This end shield carries a motor's front bearing and bolts the motor to its machine. Stations are measured from the mounting face toward the motor.
- Machine: FF300 flange, pilot 250 j6 by 5 mm, four M16 hex bolts put in from the motor side, at 45° on a 300 mm circle. The bed lies 132 mm below the axis.
- Bearing: 55 × 100 × 21 mm, from 16 to 37 mm; 3.75 kN radial.
- Bearing cap: 144 mm across, stands off a seat at 11 mm; three M5 screws on a 120 mm circle at 30°, 150° and 270°.
- Housing: face at 48 mm, bore 222 mm by 11 mm deep; four M8 rods at 45° on a 242 mm circle, ending at 32 mm; a 6 mm dowel 117.5 mm below the axis, 12 mm deep.
- The end winding begins at 45 mm, between radii 78 and 99 mm.
- Torque 400 N m; joint to the housing IP65.
- 3,000 a year.

Cast iron is stiff under a belt's pull and damps well, and sand casting suits 3,000 a year of a piece this chunky. Faces to be turned get 2.5 mm of stock; the bearing bore, cast as narrow as the opening behind it, gets 6 to 7 mm. Pilot, flange face and bearing bore are turned in one chucking, so the shaft runs true to the machine.

The flange is 260 mm square, which clears the bed by 2 mm, and 16 mm thick. Its spot faces are 36 mm across for M16 heads, washers and a ring spanner. Behind it, a barrel of about 15 mm wall leads the load to the housing and stays outside the winding.

An 8 mm web with six 7 mm ribs carries the hub, whose rear shoulder leaves a 91 mm opening behind the bearing. The spigot is 222.07 mm, a light press in the housing, with an O-ring groove for the sealing. Each rod has its own boss, tapped 20 mm deep, with a rib on either side.

The part in build123d (millimetres):

```python
"""Front shield. z runs along the shaft from the mounting face toward the motor, and y is up."""

import functools
import math
from build123d import *

DIAGONALS = (45, 135, 225, 315)
TAP_DRILL = {3: 2.5, 4: 3.3, 5: 4.2, 6: 5.0, 8: 6.8, 10: 8.5, 16: 14.0}
SAND_STOCK = 2.5
CAST_BLEND = 4
RING_GROOVE_W = 2.65
RING_GROOVE_DEPTH = 1.5
EDGE_BREAK, FLANGE_BREAK = 0.3, 1       # on cut edges that a hand meets
FLANGE_HALF, FLANGE_CORNER, FLANGE_CORNER_R, FLANGE_T, FLANGE_DRAFT = 130, 24, 10, 16, 1.5
PILOT_R, PILOT_H, RECESS_R = 125, 5, 115
MOUNT_R, MOUNT_D = 150, 18
SPOT_D, SPOT_Z = 36, FLANGE_T - 1.5     # seats for M16 hex heads with ISO 7089 washers, and room for a ring spanner
BARREL_R, BARREL_IN_R = 119, 104
WEB_Z = (12, 20)
CAP_SEAT_Z, FRONT_HUB_R, FRONT_HUB_END = 11, 68, 43
FRONT_RIBS, FRONT_RIB_T, FRONT_RIB_END = 6, 7, 32
FLANK_RIB_AT, FLANK_RIB_T, FLANK_RIB_R = 7.5, 6, 126    # on either side of each tie boss
SPIGOT_R, SPIGOT_L, SPIGOT_FIT = 111, 10, 0.07          # a light press in the housing
SPIGOT_GROOVE = 4               # from the shoulder
TIE_R = 121
TIE_BOSS_R = 7.5
TIE_THREAD = 20
TIE_DRILL = 24
DOWEL_R = 117.5
DOWEL_D = 6
DOWEL_L = 24
DOWEL_BOSS_R = 5.5
FRONT_BEARING, FRONT_BEARING_X = (55, 100, 21), 16
FRONT_SHOULDER_R = 45.5
CAP_R = 72
CAP_SCREW_R, CAP_SCREW_AT = 60, (30, 150, 270)
HOUSING_X = 48


def polar(r, degrees):
    return r * math.cos(math.radians(degrees)), r * math.sin(math.radians(degrees))


def ring_of(r, angles, z=0):
    return [(*polar(r, a), z) for a in angles]


def lean(length, degrees):
    return length * math.tan(math.radians(degrees))


def facing(point, way):
    """A place whose z points out of the work along way."""
    return Location(Plane(origin=point, z_dir=way))


def outline(points, plane=Plane.XY, radius=0):
    """A polygon with all corners rounded, or those whose point has a third number, the radius."""
    with BuildSketch(plane) as sketch:
        Polygon(*[point[:2] for point in points], align=None)
        if radius:
            fillet(sketch.vertices(), radius)
        for x, y, blend in [point for point in points if len(point) == 3]:
            fillet(sketch.vertices().sort_by_distance((x, y))[0], blend)
    return sketch.sketch


def section(points, radius=0):
    """Half a section, as (radius, z), to revolve about z."""
    return outline(points, Plane.XZ, radius)


def band_section(r0, r1, z0, z1):
    return section([(r0, z0), (r1, z0), (r1, z1), (r0, z1)])


def octagon(half, corner, radius, z=0):
    side = half - corner
    points = [(half, side), (side, half), (-side, half), (-half, side), (-half, -side), (-side, -half), (side, -half), (half, -side)]
    return outline(points, Plane.XY.offset(z), radius)


def tapped_hole(d, depth, drilled):
    """A thread of that depth in a drilled hole with its point, from z = 0 downward."""
    core = TAP_DRILL[d] / 2
    with BuildPart() as hole:
        revolve(section([(0, 0), (d / 2, 0), (d / 2, -depth), (core, -depth), (core, -drilled), (0, -drilled - lean(core, 31))]), Axis.Z)
    return hole.part


def reamed_hole(d, depth):
    """A blind hole of that depth with its drill's point, from z = 0 downward."""
    with BuildPart() as hole:
        revolve(section([(0, 0), (d / 2, 0), (d / 2, -depth), (0, -depth - lean(d / 2, 31))]), Axis.Z)
    return hole.part


def shield_spigot(shoulder, way, bore=SPIGOT_R, length=SPIGOT_L, groove=SPIGOT_GROOVE, fit=SPIGOT_FIT, lead=1):
    """A spigot with its O-ring groove and lead-in, from the shoulder to the tip."""
    r, root = bore + fit / 2, bore - RING_GROOVE_DEPTH
    steps = [(r, 0), (r, groove), (root, groove), (root, groove + RING_GROOVE_W), (r, groove + RING_GROOVE_W), (r, length - lead), (r - lead, length)]
    return [(radius, shoulder + way * z) for radius, z in steps]


DOWEL_AT = (0, -DOWEL_R)
FRONT_BORE_R, FRONT_BORE_END = FRONT_BEARING[1] / 2 + 0.005, FRONT_BEARING_X + FRONT_BEARING[2]
FLANGE_FACE = [(RECESS_R, WEB_Z[0]), (RECESS_R, 0.5 - PILOT_H), (RECESS_R + 0.5, -PILOT_H), (PILOT_R - 1, -PILOT_H), (PILOT_R, 1 - PILOT_H), (PILOT_R, 0)]
FRONT_BORE = [(FRONT_BORE_R + 1, CAP_SEAT_Z), (FRONT_BORE_R, CAP_SEAT_Z + 1), (FRONT_BORE_R, FRONT_BORE_END), (FRONT_SHOULDER_R, FRONT_BORE_END), (FRONT_SHOULDER_R, FRONT_HUB_END + 1)]


def dowel_boss():
    with BuildSketch() as boss:
        with Locations((0, 2 - DOWEL_R)):
            SlotCenterToCenter(4, 2 * DOWEL_BOSS_R + 1.5, rotation=90)
    return boss.sketch


def flange_outline(z):
    """The flange at that station; it is drafted from its back."""
    draft = lean(FLANGE_T - z, FLANGE_DRAFT)
    return octagon(FLANGE_HALF - draft, FLANGE_CORNER - draft * (2 - math.sqrt(2)), FLANGE_CORNER_R - draft, z)


@functools.cache
def front_shield_casting():
    """Parted at the back of the flange, with stock on the faces that are turned."""
    s, tip = SAND_STOCK, HOUSING_X + SPIGOT_L + SAND_STOCK
    with BuildPart() as casting:
        extrude(flange_outline(FLANGE_T), -(FLANGE_T + s), taper=FLANGE_DRAFT)
        revolve(band_section(0, BARREL_R - 3, -s, FLANGE_T), Axis.Z, mode=Mode.SUBTRACT)
        revolve(section([
            (FRONT_SHOULDER_R - s, FLANGE_T), (FRONT_SHOULDER_R - s + 0.4, CAP_SEAT_Z - s), (CAP_R + 1, CAP_SEAT_Z - s), (CAP_R + 4, WEB_Z[0]),
            (RECESS_R - s - 2, WEB_Z[0]), (RECESS_R - s, WEB_Z[0] - 2), (RECESS_R - s + 0.7, -PILOT_H - s), (PILOT_R + s - 0.3, -PILOT_H - s),
            (PILOT_R + s, -s), (PILOT_R + s, FLANGE_T), (BARREL_R, FLANGE_T, CAST_BLEND),
            (BARREL_R - 0.8, HOUSING_X + s), (SPIGOT_R + s + 0.3, HOUSING_X + s), (SPIGOT_R + s, tip), (BARREL_IN_R, tip),
            (BARREL_IN_R - 1.5, WEB_Z[1], CAST_BLEND), (FRONT_HUB_R, WEB_Z[1], CAST_BLEND), (FRONT_HUB_R - 0.8, FRONT_HUB_END, CAST_BLEND), (FRONT_SHOULDER_R - s + 1, FRONT_HUB_END)]), Axis.Z)
        with BuildSketch(Plane.XY.offset(FLANGE_T)):
            with PolarLocations(TIE_R - TIE_BOSS_R / 2, 4, DIAGONALS[0]):
                SlotCenterToCenter(TIE_BOSS_R, 2 * TIE_BOSS_R + 1.5)
            for way in (1, -1):
                with PolarLocations(FLANK_RIB_R - 7, 4, DIAGONALS[0] + way * FLANK_RIB_AT):
                    RectangleRounded(14, FLANK_RIB_T + 1, 2)
            add(dowel_boss())
        extrude(amount=HOUSING_X + s - FLANGE_T, taper=1.2)
        with BuildSketch(Plane.XY.offset(WEB_Z[1])):
            with PolarLocations((FRONT_HUB_R + BARREL_IN_R) / 2, FRONT_RIBS):
                Rectangle(BARREL_IN_R - FRONT_HUB_R + 8, FRONT_RIB_T)
        extrude(amount=FRONT_RIB_END - WEB_Z[1], taper=3)
    return casting.part


far, tip = 2 * FLANGE_HALF, HOUSING_X + SPIGOT_L
with BuildPart() as shield:
    add(front_shield_casting())
    revolve(section([(0, -20), (0, FRONT_HUB_END + 1), *FRONT_BORE[::-1], (CAP_R + 6, CAP_SEAT_Z), (CAP_R + 6, WEB_Z[0]), *FLANGE_FACE, (far, 0), (far, -20)]), Axis.Z, mode=Mode.SUBTRACT)
    revolve(section([(far, HOUSING_X), *shield_spigot(HOUSING_X, 1), (BARREL_IN_R - 5, tip), (BARREL_IN_R - 5, tip + 9), (far, tip + 9)]), Axis.Z, mode=Mode.SUBTRACT)
    with Locations(*ring_of(MOUNT_R, DIAGONALS)):
        Hole(MOUNT_D / 2)
    face = shield.faces().filter_by(Plane.XY).filter_by_position(Axis.Z, -0.1, 0.1).sort_by(SortBy.AREA)[-1]
    chamfer(face.edges().filter_by(lambda edge: edge.length < math.pi * PILOT_R), FLANGE_BREAK)
    with Locations(*ring_of(MOUNT_R, DIAGONALS, SPOT_Z)):
        Cylinder(SPOT_D / 2, HOUSING_X, align=(Align.CENTER, Align.CENTER, Align.MIN), mode=Mode.SUBTRACT)
        CounterSinkHole(MOUNT_D / 2, MOUNT_D / 2 + EDGE_BREAK, 1, counter_sink_angle=90)
    with Locations((*DOWEL_AT, HOUSING_X)):
        add(reamed_hole(DOWEL_D, DOWEL_L / 2 + 2), mode=Mode.SUBTRACT)
    with Locations(*ring_of(TIE_R, DIAGONALS, HOUSING_X)):
        add(tapped_hole(8, TIE_THREAD, TIE_DRILL), mode=Mode.SUBTRACT)
    with Locations(*[facing(p, (0, 0, -1)) for p in ring_of(CAP_SCREW_R, CAP_SCREW_AT, CAP_SEAT_Z)]):
        add(tapped_hole(5, 14, 17), mode=Mode.SUBTRACT)

result = shield.part
```
